This part joins the forearm to the tilting hand and houses the bevel drives between them; 1,500 a year. Origin at the wrist centre, x forward, y left along the tilt axis.

- Forearm: face at x = -190, 62 mm spigot 6 long, four groups of three M8 on a 128 mm circle, one 8 mm dowel at y = 64 that stands out 8 mm.
- Drive tube on x: bearings of 62 mm outside at x = -184 to -168 and -60 to -48. Bevels inside are 56 mm across.
- Tilt reducer: seats at y = -44, 58 mm pilot 8 long, ten M6 on a 76 mm circle, two 8 mm dowels.
- Cross shaft on y: 32 mm bearings at y = 24 to 31 and 68 to 75, each with a 0.5 mm shim.
- Hand's left bearing and seal ring: 45 mm bore, y = 58 to 75.

The hand swings 125° each way, its right cheek at y = -46. At either end of the swing its crosspiece comes to 38.3 mm from the neck's axis. It carries 687 N at 325 mm and weighs 13 kg. Grease inside, coolant outside.

The neck decides the material. It must pass the cheek at 46 mm yet hold a 62 mm bearing bore. I make it 74 mm outside, 9 mm clear of the cheek, which leaves 6 mm of wall at the bearing and 5.5 mm behind it. The hand's crosspiece is the tighter neighbour: at full swing it would clear a plain round neck by about 1.5 mm, and by only 0.6 mm where the flare starts, near x = -105. Two rough castings can vary by more than that, and would rub. So the neck has flats cast on its top and bottom, 36 mm from the axis, from the barrel back to x = -115. They leave a gap of 2.3 mm, enough for 1 mm of error on each casting, with 5 mm of wall at the bearing and 4.5 mm behind it. At its narrow end the moment is 687 x 0.42 + 128 x 0.2 = 314 N m, or about 17 MPa. Strength is ample, but the thin wall wants a stiff metal, so it is ductile iron, sand cast and milled from four sides.

One 62 mm bore takes both tube bearings and the forearm's spigot, so they share an axis. Between the bearings it is cored slightly larger and left rough. The neck flares to a 148 mm flange, with four pockets that give each group of three M8 heads a flat seat 18 mm from the joint.

Across it lies a 92 mm barrel with a 58 mm cavity for the bevels. On the left the barrel steps down to a 45 mm journal, bored inside for the cross shaft's bearing with 6.5 mm of iron between.

The part in CadQuery (millimetres):

```python
"""Wrist body."""

import math
import cadquery as cq

FOREARM = 1045  # J3 to the wrist centre
STOCK = 3  # left on castings where they are machined
FOREARM_END = FOREARM - 190

FORWARD = cq.Plane((0, 0, 0), (0, 1, 0), (1, 0, 0))
BACKWARD = cq.Plane((0, 0, 0), (0, 1, 0), (-1, 0, 0))
LEFTWARD = cq.Plane((0, 0, 0), (1, 0, 0), (0, 1, 0))
RIGHTWARD = cq.Plane((0, 0, 0), (1, 0, 0), (0, -1, 0))
UPWARD = cq.Plane((0, 0, 0), (1, 0, 0), (0, 0, 1))


def polar(r, angle):
    return r * math.cos(math.radians(angle)), r * math.sin(math.radians(angle))


def outline(corners):
    """A closed wire through corners (x, z) or (x, z, fillet radius); the first one is sharp."""
    wire = cq.Workplane("XZ").moveTo(*corners[0])
    for before, corner, after in zip(corners, corners[1:], corners[2:] + corners[:1]):
        if len(corner) == 2:
            wire = wire.lineTo(*corner)
            continue
        p, r = cq.Vector(*corner[:2]), corner[2]
        a = (cq.Vector(*before[:2]) - p).normalized()
        b = (cq.Vector(*after[:2]) - p).normalized()
        half = a.getAngle(b) / 2
        run = r / math.tan(half)
        start, end = p + a * run, p + b * run
        middle = p + (a + b).normalized() * (r / math.sin(half) - r)
        wire = wire.lineTo(start.x, start.y).threePointArc((middle.x, middle.y), (end.x, end.y))
    return wire.close()


def spun_round(profile, plane=UPWARD):
    """A revolved body whose corners (radius, z, fillet) are rounded."""
    body = outline(profile).revolve(360, (0, 0, 0), (0, 1, 0))
    return cq.Workplane(obj=body.val().moved(plane.location))


PITCH = {3: 0.5, 4: 0.7, 5: 0.8, 6: 1, 8: 1.25, 10: 1.5, 12: 1.75, 20: 2.5}
CLEARANCE = {3: 3.4, 4: 4.5, 5: 5.5, 6: 6.6, 8: 9, 10: 11, 12: 13.5, 20: 24}
POINT = 0.3  # a drill's point, over its diameter
LEAD = 0.8  # lead-in chamfer of a seat
SPOT_FACE = 1.5
TIGHT = 0.007  # a press fit's interference, on the radius
SLIP = 0.02  # play of a bearing's outer ring in its bore


def seat(plane, floor, d, height, mouth=0):
    """A round cut that stands on its floor. With mouth, it is a fit that has a lead-in at that height."""
    r, top = d / 2, floor + height
    if mouth:
        wall = [(r, floor + mouth - LEAD), (r + LEAD, floor + mouth), (r + LEAD, top)]
    else:
        wall = [(r, top)]
    return spun_round([(0, floor), (r, floor), *wall, (0, top)], plane)


def holes(plane, height, points, d, depth, kind="drilled", above=1):
    """Holes that go in at a height over a plane: "drilled", "tapped" or "reamed"."""
    drill, deep = d, depth  # the drill's diameter, and how deep its full diameter goes
    if kind == "tapped":
        drill, deep = round(d - PITCH[d] + 0.01, 1), depth + 2 * PITCH[d]
    elif kind == "reamed":
        drill, deep = d - 0.2, depth + 1
    step = [(drill / 2, -deep), (drill / 2, -depth)] if drill < d else []
    tool = spun_round([(0, -deep - POINT * drill), *step, (d / 2, -depth), (d / 2, above), (0, above)]).val()
    return (
        cq.Workplane(plane)
        .workplane(offset=height)
        .pushPoints(points)
        .eachpoint(lambda loc: tool.moved(loc), True)
    )


GREASE_PLUG = 10
BEARINGS = {"6804": (20, 32, 7), "6206": (30, 62, 16), "6809": (45, 58, 7)}


def housed(number):
    """The bore that a bearing slides into; only its inner ring is pressed."""
    return BEARINGS[number][1] + SLIP


def journal(number):
    """The radius that a bearing is pressed onto."""
    return BEARINGS[number][0] / 2 + TIGHT


SHIM = 0.5  # as drawn; the thickness is picked to set a bevel pair's backlash and a shaft's end play
BEVEL_BACK = -31
TUBE_BEARING = -48
CROSS_COLLAR = 68
WRIST_REAR = FOREARM_END - FOREARM
WRIST_FLANGE, WRIST_BORE = 18, housed("6206")
WRIST_SCREWS = [polar(64, a + b) for a in range(45, 360, 90) for b in (-14, 0, 14)]
WRIST_NECK = [(74, WRIST_REAR - STOCK), (74, -170, 8), (58, -150, 60), (44, -128, 80), (37, -105, 60), (37, 0)]  # radius, x
WRIST_FLAT = [(10, 36), (10, 60), (-125, 60), (-115, 36, 8)]  # off the neck's top and bottom, where the hand's crosspiece comes at full swing: x, height
WRIST_POCKET, WRIST_POCKET_AT = (50, 74), 80  # for each group of three screws: sizes, and how far out its middle lies
WRIST_BARREL, WRIST_HALF, WRIST_CAVITY = 92, 44, 58
JOURNAL = (2 * journal("6809"), CROSS_COLLAR, CROSS_COLLAR + 7)
SEAL_RING = (45, 50, 10, 0.5)  # on the journal under the bearing, for the gear case's lip seal
SEAL_RING_Y = CROSS_COLLAR - SEAL_RING[2]
CROSS_SEAT, CROSS_BORE = -BEVEL_BACK, 28
NEAR_FLOOR, FAR_FLOOR = CROSS_SEAT + SHIM, CROSS_COLLAR - SHIM - 0.1  # under the shims of a cross shaft's bearings, which leave it that end play
TILT_D = 166
J5_CARRIER_END = 76
J5_CARRIER_GRIP = J5_CARRIER_END - 7 - WRIST_HALF
J5_CARRIER_SCREWS = [polar(38, a) for a in range(-135, 150, 30)]
J5_CARRIER_DOWELS = [polar(38, a) for a in (165, 195)]
WRIST_RING, WRIST_RING_DEPTH = (65, 2), 1.6  # the O-ring against the forearm's end


def wrist_pockets(w, h, z0, z1):
    return (
        cq.Workplane(FORWARD)
        .workplane(offset=WRIST_REAR + WRIST_FLANGE + z0)
        .polarArray(WRIST_POCKET_AT, 45, 360, 4)
        .slot2D(h, w, 90)
        .extrude(z1 - z0)
    )


def wrist_body_casting():
    r = WRIST_BARREL / 2
    flat = outline(WRIST_FLAT).extrude(60, both=True)
    wrist = (
        spun_round([(0, WRIST_REAR - STOCK), *WRIST_NECK, (0, 0)], FORWARD)
        .cut(wrist_pockets(WRIST_POCKET[0] + 2, WRIST_POCKET[1] + 2, SPOT_FACE, 50))
        .cut(flat)
        .cut(flat.mirror("XY"))
    )

    shoulder = SEAL_RING_Y + SPOT_FACE
    barrel = spun_round(
        [
            (0, -WRIST_HALF - STOCK),
            (r, -WRIST_HALF - STOCK),
            (r, WRIST_HALF - 2, 12),
            (30, WRIST_HALF, 3),
            (29, shoulder, 1),
            (JOURNAL[0] / 2 + STOCK, shoulder),
            (JOURNAL[0] / 2 + STOCK, JOURNAL[2] + STOCK),
            (0, JOURNAL[2] + STOCK),
        ],
        LEFTWARD,
    )

    rough, clear = WRIST_BORE / 2 - STOCK / 2, WRIST_BORE / 2 + 0.5
    bore = spun_round(
        [
            (0, WRIST_REAR - 9),
            (rough, WRIST_REAR - 9),
            (rough, WRIST_REAR + 22),
            (clear, WRIST_REAR + 22),
            (clear, TUBE_BEARING - 14),
            (rough, TUBE_BEARING - 14),
            (rough, TUBE_BEARING - STOCK),
            (WRIST_CAVITY / 2, TUBE_BEARING - STOCK),
            (WRIST_CAVITY / 2, -18.5),
            (0, -18.5),
        ],
        FORWARD,
    )
    return (
        wrist.union(barrel)
        .cut(bore)
        .cut(seat(LEFTWARD, -60, WRIST_CAVITY - 2 * STOCK, CROSS_SEAT - 7 - STOCK + 60))
        .cut(seat(LEFTWARD, 0, CROSS_BORE - 2 * STOCK, 90))
    )


seal_land = (
    cq.Workplane(LEFTWARD)
    .workplane(offset=SEAL_RING_Y)
    .circle(32)
    .circle(JOURNAL[0] / 2)
    .extrude(JOURNAL[2] - SEAL_RING_Y + 1)
)

WRIST_BODY_CUTS = [
    # the forearm's end
    seat(BACKWARD, -WRIST_REAR, 156, STOCK + 1),
    seat(BACKWARD, -WRIST_REAR - WRIST_RING_DEPTH, WRIST_RING[0] + 2 * WRIST_RING[1], WRIST_RING_DEPTH + 1),
    seat(BACKWARD, -TUBE_BEARING, WRIST_BORE, TUBE_BEARING - WRIST_REAR + 1, TUBE_BEARING - WRIST_REAR - WRIST_RING_DEPTH),
    holes(UPWARD, WRIST_BARREL / 2 - 0.5, [(0, -10)], GREASE_PLUG, 21, "tapped", 2),
    holes(FORWARD, WRIST_REAR + WRIST_FLANGE, WRIST_SCREWS, CLEARANCE[8], WRIST_FLANGE + STOCK + 0.5, above=3),
    wrist_pockets(*WRIST_POCKET, 0, 6),  # under the screws' heads
    holes(BACKWARD, -WRIST_REAR, [(64, 0)], 8 + 0.1, 16 / 2 + 1),
    # a drilled dimple; two of them line up across a seam when the axis is at zero
    holes(RIGHTWARD, WRIST_NECK[-1][0], [(-TILT_D / 2 - 6, 0)], 3, 1),
    # the carrier's side
    seat(RIGHTWARD, WRIST_HALF, WRIST_BARREL + 6, STOCK + 1),
    seat(RIGHTWARD, 7 - CROSS_SEAT, WRIST_CAVITY, WRIST_HALF + CROSS_SEAT - 6, WRIST_HALF + CROSS_SEAT - 7),
    seat(RIGHTWARD, -NEAR_FLOOR, housed("6804"), NEAR_FLOOR - CROSS_SEAT + 8, NEAR_FLOOR - CROSS_SEAT + 7),
    holes(RIGHTWARD, WRIST_HALF, J5_CARRIER_SCREWS, 6, 35 - J5_CARRIER_GRIP + 2 * PITCH[6], "tapped"),
    holes(RIGHTWARD, WRIST_HALF, J5_CARRIER_DOWELS, 8, 16 / 2, "reamed"),
    # the journal's side
    seat(LEFTWARD, JOURNAL[2], 56, STOCK + 1),
    seal_land,
    seat(LEFTWARD, FAR_FLOOR, housed("6804"), JOURNAL[2] - FAR_FLOOR + 1, JOURNAL[2] - FAR_FLOOR),
    seat(LEFTWARD, CROSS_SEAT - 1, CROSS_BORE, JOURNAL[1] - CROSS_SEAT + 2),
]

piece = wrist_body_casting()
for feature in WRIST_BODY_CUTS:
    piece = piece.cut(feature, clean=False)

result = piece
```
